A small gear motor hangs under the palm of a robot hand and needs something to hold it; 40 a year.

The motor's axis is the origin, and the palm's underside is z = 0. The motor is Ø22, with its front face at z = −17, a Ø10 pilot 2 mm high, and two M2 threads at y = ±8.5. It weighs 100 g and gives up to 1.4 N m.

Its pinion, Ø24 over the teeth, lies between z = −11 and −6 and meshes with equal wheels at y = ±22. The palm offers M3 threads at x = −21, y = ±4, and Ø3 dowels at x = −21, y = ±9, which stand out 4.5 mm. Everything must fit in a Ø72 bore centred at x = −19, y = −11.

Teeth may push sideways with 127 N. The gears' centre distance depends on this piece. The motor must come out with it, downward.

The gears leave only one side free, so the motor hangs from an arm with a single post. I mill both from one block of aluminium 6061-T6, because a joint between them could shift the centre distance.

The post is 12 mm thick and 24 wide, and clears the gears by 3 mm. Two long M3 screws go up through it, so the whole unit drops out from below. The two dowels set its position.

The arm is a 3 mm plate against the motor's face. That leaves 3 mm up to the pinion, enough for the M2 heads, which are 2 mm high. The tooth force acts about 7 mm above the plate's middle: 127 × 7 = 890 N mm. Across the pilot and screw holes 24 − 10 − 4.8 = 9.2 mm of width remain, with a section modulus of 13.8 mm³, so that is at most 64 MPa.

The outer corners are rounded to 8 mm; left square, one of them would stand 1.8 mm into the wall of the bore. The underside is faced last to set the plate's thickness.

The part in OpenSCAD (millimetres):

```openscad
// Spread motor bridge. Hangs the spread motor under the palm.
//
// Drawn from the hand's origin: the motor's axis stands at x = 19, y = 11, and the palm's underside is z = 220.

$fn = 96;
eps = 0.01;

clearance_2 = 2.4;
clearance_3 = 3.4;
dowel_length = 10;
dowel_depth = 5.5;
palm_z = 220;
palm_dowel = 3;
pinion = [19, 11];
bridge_z = 203;
bridge_thickness = 3;
bridge_x = [-8, 30];
bridge_post = 12;
bridge_width = 24;
bridge_screws = 8;
bridge_dowels = 18;
bridge_fillet = 8;
spread_motor_circle = 17;
spread_motor_pilot = 10;

top = bridge_z + bridge_thickness;
width = [pinion.y - bridge_width / 2, pinion.y + bridge_width / 2];

function both(half) = [-half, half];

function bridge_spots(z, pitch = bridge_screws) =
    [for (y = both(pitch / 2)) [bridge_x[0] + bridge_post / 2, pinion.y + y, z]];

function spread_motor_spots(z) =
    [for (y = both(spread_motor_circle / 2)) [pinion.x, pinion.y + y, z]];

// Holes whose mouths lie at the points and face up.
module drill(points, diameter, depth) {
    for (p = points)
        translate([p.x, p.y, p.z - depth])
            cylinder(d = diameter, h = depth + eps);
}

// A box between the limits given for each axis.
module block(x, y, z) {
    translate([x[0], y[0], z[0]])
        cube([x[1] - x[0], y[1] - y[0], z[1] - z[0]]);
}

module plate() {
    translate([0, 0, bridge_z])
        linear_extrude(bridge_thickness)
            hull() {
                translate([bridge_x[0], width[0]])
                    square([bridge_post, bridge_width]);
                for (y = [width[0] + bridge_fillet, width[1] - bridge_fillet])
                    translate([bridge_x[1] - bridge_fillet, y])
                        circle(r = bridge_fillet);
            }
}

difference() {
    union() {
        plate();
        block([bridge_x[0], bridge_x[0] + bridge_post], width, [bridge_z, palm_z]);
    }
    drill([[pinion.x, pinion.y, top]], spread_motor_pilot, bridge_thickness + eps);
    drill(spread_motor_spots(top), clearance_2, bridge_thickness + eps);
    drill(bridge_spots(palm_z), clearance_3, palm_z - bridge_z + eps);
    drill(bridge_spots(palm_z, bridge_dowels), palm_dowel + 0.05, dowel_length - dowel_depth + 0.5);
}
```
